- Two gear sectors on parallel shafts must turn in opposite directions at 1:1. Two of these wheels, one to each sector, mesh with each other and close the train.
- Sectors: module 1.25, 25° pressure angle, 34 teeth on the full circle, 12 mm wide, centred at (±32, 0).
- A 14 mm tube passes at (0, 0). The case's inner wall is at y = 25.1, and its end plates are 17 mm apart.
- Each wheel turns on a fixed 4 mm steel pin, whose place may suit the wheel.
- Worst load: 3 N m on one sector, passed across. Normal motion is a slow rocking at about 0.5 Hz.
- Runs in river water without grease. Thirty a year.

The space picks the tooth count. With 12 teeth the wheels sit at (±7.5, 15), clear the tube by 1.1 mm and the wall by 1.3 mm. Eleven teeth would foul the tube and thirteen the wall. At 25° pressure angle, 12 teeth can still be cut without undercut.

Acetal runs on a steel pin with water as its only lubricant. From a 21.25 mm pitch radius, 3 N m puts 141 N on a tooth, or about 40 MPa at its root over the 12 mm of contact. That is below acetal's yield of some 65 MPa.

The wheel is 16.5 mm long, so the case locates it with 0.5 mm of end float and no collars are needed. The bore is 4.1 mm. Rim and bore are turned in one chucking to run true, and the teeth are then hobbed with 0.12 mm taken off their thickness for backlash.

The model, in FreeCAD:

```python
"""Idler. The origin lies on the wheel's own axis, at one end, not on the tube's axis."""

from math import acos, cos, degrees, pi, radians, sin, tan
import FreeCAD as App
import Part
from FreeCAD import Vector

LEAD_IN = 0.4
GUARD_T = 17
END_PLAY = 0.25
MODULE = 1.25
IDLER_TEETH = 12
PRESSURE_ANGLE = 25
BACKLASH = 0.12
IDLER_L = GUARD_T - 2 * END_PLAY
IDLER_BORE = 4.1


def polar(r, angle):
    return Vector(r * cos(radians(angle)), r * sin(radians(angle)), 0)


def root_radius(teeth):
    return MODULE * (teeth / 2 - 1.25)


def tooth(teeth):
    """The edges of one involute tooth of a wheel, on +x, and of the root that follows it."""
    pitch_r, pressure = MODULE * teeth / 2, radians(PRESSURE_ANGLE)
    base_r, root_r, tip_r = pitch_r * cos(pressure), root_radius(teeth), pitch_r + MODULE

    def half_tooth(r):
        roll = acos(base_r / r)
        return degrees((pi * MODULE / 2 - BACKLASH) / (2 * pitch_r) + tan(pressure) - pressure - tan(roll) + roll)

    def flank(side):
        curve = Part.BSplineCurve()
        curve.interpolate([polar(r, side * half_tooth(r)) for r in (base_r + (tip_r - base_r) * k / 4 for k in range(5))])
        return curve.toShape()

    foot, tip = half_tooth(base_r), half_tooth(tip_r)
    return [
        Part.LineSegment(polar(root_r, -foot), polar(base_r, -foot)).toShape(),
        flank(-1),
        Part.Arc(polar(tip_r, -tip), polar(tip_r, 0), polar(tip_r, tip)).toShape(),
        flank(1),
        Part.LineSegment(polar(base_r, foot), polar(root_r, foot)).toShape(),
        Part.Arc(polar(root_r, foot), polar(root_r, 180 / teeth), polar(root_r, 360 / teeth - foot)).toShape(),
    ]


one = tooth(IDLER_TEETH)
outline = [
    edge.rotated(Vector(0, 0, 0), Vector(0, 0, 1), 360 / IDLER_TEETH * i)
    for i in range(IDLER_TEETH)
    for edge in one
]
gear = Part.Face(Part.Wire(outline)).extrude(Vector(0, 0, IDLER_L))

bore = Part.makeCylinder(IDLER_BORE / 2, IDLER_L)
counter_sink = Part.makeCone(IDLER_BORE / 2, IDLER_BORE / 2 + LEAD_IN, LEAD_IN, Vector(0, 0, IDLER_L - LEAD_IN))
gear = gear.cut(bore).cut(counter_sink)

result = gear
Part.show(result)
```
